At the front of a pneumatic slide, this cap closes a 32 mm cylinder tube at 8 bar and guides its 12 mm rod. In mm from the bed and the shafts' plane, rod and tube lie at (50, -10), two 20 mm shafts that need wiping at (17, 0) and (83, 0), a 4 mm dowel at (57, 18), M6 threads in the body at (12, ±22) and (80, ±22), and an M12 x 1 damper and stop screw at (100, ±23), the damper pushing with up to 1570 N. The body offers a 36 mm pilot seat 3.5 mm deep; G1/8 air must be able to enter from either side of the shafts' plane, and each of those sides needs two M6 mounting holes with recesses for 9 mm centring sleeves, 26 and 66 mm from the bed and 6 mm ahead of the body. With the slide in, the rod has its full diameter only up to 15.5 mm ahead of the body, and a moving plate stops 23 mm ahead of it. Dusty hall, 300 a year.

Holes enter from four sides and 300 a year don't pay for a casting tool, so the cap is milled from 6061-T6 bar and anodised. It is 18 mm thick, which leaves 5 mm to the plate.

A 35.96 mm pilot centres it in the body. The 31.93 mm spigot carries the tube, with an O-ring in its groove, and holds a rod bush 15 mm long.

The rod seal is set back 3 mm, so its wiper ends 14.9 mm ahead of the body, still on the full rod. Set flush, it would end at 17.9 mm and run onto the thinner end.

One 4 mm drilling joins the ports on the two sides. The rod stands in its way, so an 18 mm gallery, 4.5 mm wide, leads air round it. A second drilling goes through the spigot into the cylinder.

Each shaft passes a 28 x 4 mm wiper seat.

The model, in FreeCAD:

```python
"""Front cap."""

import math
import FreeCAD as App
import Part
from FreeCAD import Vector

CENTRE_Y, SHAFT_PITCH, ROD_DROP = 50, 66, 10
SHAFTS = [(CENTRE_Y + side * SHAFT_PITCH / 2, 0) for side in (-1, 1)]
ROD = (CENTRE_Y, -ROD_DROP)
FRONT, REAR = 1, -1
EDGE, BREAK = 0.5, 0.3
DRILL_POINT, REAMER_ROOM = 140, 1
M6 = (6, 1)
M12_FINE = (12, 1)
G18 = (9.728, 0.907)  # G1/8 to ISO 228
CLEAR_M6 = 6.6
HEAD_ROOM_M6 = 11
SLEEVE_D, SLEEVE_DEPTH = 9, 2  # H7 recess for a 9 mm centring sleeve
MOUNT_TAPPED, MOUNT_DRILLED = 12, 15
BODY_H = 62
CAP_SCREWS = [(y, z) for y in (12, 80) for z in (-22, 22)]
CAP_SCREW_SUNK = 6.5
DOWEL = (57, 18)
DOWEL_PROUD = 4
DOWEL_FREE = 4.03
DOWEL_ROOM = 1.5
CAP_T, CAP_W = 18, 110
PILOT_D, PILOT_L = 35.96, 3  # f7 in the body
SPIGOT_D, SPIGOT_L = 31.93, 12  # e8 in the cylinder tube
RING_GROOVE_D, RING_GROOVE_W, RING_GROOVE_AT = 28.8, 2.7, 6.5  # for an O-ring 28 x 2
SHAFT_CLEAR, WIPER_D, WIPER_T = 21, 28, 4
PORT_Y = 46
PORT_DEPTHS, AIR_D = [(9.5, 11), (7.5, 9)], 4  # tapped and drilled, on top and underneath
AIR, AIR_DEPTH = (PORT_Y, 0), 20.5  # drilling through the spigot
CAP_HOLE_PITCH, CAP_HOLE_SHIFT = 40, -3
CAP_HOLES_Y = [PORT_Y + side * CAP_HOLE_PITCH / 2 for side in (-1, 1)]
FITTINGS = [(100, side * 23) for side in (1, -1)]
ROD_CLEAR, ROD_BUSH_D, ROD_BUSH_L = 13, 14, 15
GALLERY_D, GALLERY_W, GALLERY_SUNK = 18, 4.5, 9  # leads the air round the rod
GLAND_ROOM_D, GLAND_SUNK = 20, 3  # sets the rod seal back from the rod's spanner flats
GLAND_D, GLAND_W, GLAND_LIP_D, GLAND_LIP_T = 17, 3.5, 14, 1.5  # groove of the rod seal
GLAND_X = CAP_T - GLAND_SUNK - GLAND_LIP_T - GLAND_W
AIR_X = CAP_T - GALLERY_SUNK - GALLERY_W / 2


def half_section(steps):
    """The section to revolve about z, through (diameter, z) corners."""
    points = [Vector(d / 2, 0, z) for d, z in steps]
    return Part.Face(Part.makePolygon(points + points[:1]))


def tap_drill(thread):
    return round(thread[0] - thread[1], 1)


def point_length(d):
    return d / 2 / math.tan(math.radians(DRILL_POINT / 2))


def mouth(d, lead=BREAK, depth=0):
    """The chamfered start of a hole, as (diameter, depth) steps."""
    return [(d + 2 * lead, depth), (d, depth + lead)]


def way_out(d, depth, lead=BREAK):
    """The chamfered end of a through hole."""
    return [(d, depth - lead), (d + 2 * lead, depth)]


def drilled(d, depth):
    """The end of a blind hole, with the drill's point."""
    return [(d, depth), (0, depth + point_length(d))]


def reamer_drill(d):
    return round(d - 0.2, 1)


def reamed(d, depth):
    """A blind reamed hole and the drill's hole below it."""
    return [(d, depth), (reamer_drill(d), depth), *drilled(reamer_drill(d), depth + REAMER_ROOM)]


def tapped(thread, length, depth):
    """A blind thread and the tap drill's hole below it."""
    return [(thread[0], length), (tap_drill(thread), length), *drilled(tap_drill(thread), depth)]


def holes(part, places, steps):
    """Cuts a stepped hole, given as (diameter, depth) corners, below each place."""
    corners = [(0, steps[0][1]), *steps] + ([(0, steps[-1][1])] if steps[-1][0] else [])
    hole = half_section([(d, -depth) for d, depth in corners]).revolve(Vector(0, 0, 0), Vector(0, 0, 1), 360)
    for place in places:
        part = part.cut(hole.transformed(place.toMatrix()))
    return part


def on_end(x, way, points):
    """Places (y, z) on a face that looks along the travel."""
    return [App.Placement(Vector(x, y, z), App.Rotation(Vector(0, 1, 0), 90 * way)) for y, z in points]


def on_edges(height, points):
    """Places (x, y) on the top face, and the same ones underneath."""
    return [App.Placement(Vector(x, y, side * height / 2), App.Rotation(Vector(1, 0, 0), 90 - 90 * side))
            for side in (1, -1) for x, y in points]


SLEEVE_RECESS = [*mouth(SLEEVE_D), (SLEEVE_D, SLEEVE_DEPTH)]
MOUNT_HOLE = [*SLEEVE_RECESS, (M6[0], SLEEVE_DEPTH), *tapped(M6, MOUNT_TAPPED, MOUNT_DRILLED)]


def cap_blank(way):
    """The cap before its rod bore is cut. x = 0 lies on the body, and the cap stands out toward way."""
    outside = way * CAP_T
    cap = Part.makeBox(CAP_T, CAP_W, BODY_H, Vector(min(outside, 0), 0, -BODY_H / 2))
    cap = cap.makeChamfer(EDGE, [e for e in cap.Edges if e.BoundBox.XLength > CAP_T / 2])
    cap = cap.makeChamfer(BREAK, [e for e in cap.Edges if e.BoundBox.XLength < CAP_T / 2])
    groove_end = RING_GROOVE_AT + RING_GROOVE_W
    spigot = half_section([(0, 0), (PILOT_D, 0), (PILOT_D, PILOT_L - BREAK), (PILOT_D - 2 * BREAK, PILOT_L), (SPIGOT_D, PILOT_L),
                           (SPIGOT_D, RING_GROOVE_AT), (RING_GROOVE_D, RING_GROOVE_AT), (RING_GROOVE_D, groove_end),
                           (SPIGOT_D, groove_end), (SPIGOT_D, SPIGOT_L - EDGE), (SPIGOT_D - 2 * EDGE, SPIGOT_L), (0, SPIGOT_L)])
    spigot = spigot.revolve(Vector(0, 0, 0), Vector(0, 0, 1), 360)
    for place in on_end(0, -way, [ROD]):
        cap = cap.fuse(spigot.transformed(place.toMatrix())).removeSplitter()
    cap = holes(cap, on_end(outside, way, SHAFTS), [*mouth(WIPER_D, EDGE), (WIPER_D, WIPER_T), (SHAFT_CLEAR, WIPER_T), *way_out(SHAFT_CLEAR, CAP_T)])
    cap = holes(cap, on_end(outside, way, CAP_SCREWS), [*mouth(HEAD_ROOM_M6), (HEAD_ROOM_M6, CAP_SCREW_SUNK), (CLEAR_M6, CAP_SCREW_SUNK), *way_out(CLEAR_M6, CAP_T)])
    cap = holes(cap, on_end(outside, way, FITTINGS), [*mouth(M12_FINE[0]), *way_out(M12_FINE[0], CAP_T)])
    cap = holes(cap, on_end(0, -way, [DOWEL]), [*mouth(DOWEL_FREE), *reamed(DOWEL_FREE, DOWEL_PROUD + DOWEL_ROOM)])
    cap = holes(cap, on_edges(BODY_H, [(outside / 2 + CAP_HOLE_SHIFT, y) for y in CAP_HOLES_Y]), MOUNT_HOLE)
    # One drilling joins the two G1/8 ports, and a second leads from it into the cylinder
    for port, (length, depth) in zip(on_edges(BODY_H, [(outside / 2, PORT_Y)]), PORT_DEPTHS):
        cap = holes(cap, [port], [*mouth(G18[0]), (G18[0], length), (tap_drill(G18), length), (tap_drill(G18), depth)])
    cap = cap.cut(Part.makeCylinder(AIR_D / 2, BODY_H, Vector(way * AIR_X, PORT_Y, -BODY_H / 2)))
    return holes(cap, on_end(-way * SPIGOT_L, -way, [AIR]), [*mouth(AIR_D), *drilled(AIR_D, AIR_DEPTH)])


gland, gland_end = GLAND_SUNK + GLAND_LIP_T, CAP_T - GLAND_X
cap = cap_blank(FRONT)
cap = holes(cap, on_end(CAP_T, FRONT, [ROD]), [*mouth(GLAND_ROOM_D), (GLAND_ROOM_D, GLAND_SUNK), *mouth(GLAND_LIP_D, BREAK, GLAND_SUNK), (GLAND_LIP_D, gland),
                                               (GLAND_D, gland), (GLAND_D, gland_end), (ROD_CLEAR, gland_end), (ROD_CLEAR, CAP_T)])
cap = holes(cap, on_end(CAP_T, FRONT, [ROD]), [(GALLERY_D, GALLERY_SUNK), (GALLERY_D, GALLERY_SUNK + GALLERY_W)])
cap = holes(cap, on_end(-SPIGOT_L, REAR, [ROD]), [*mouth(ROD_BUSH_D), (ROD_BUSH_D, ROD_BUSH_L)])

result = cap.removeSplitter()
Part.show(result)
```
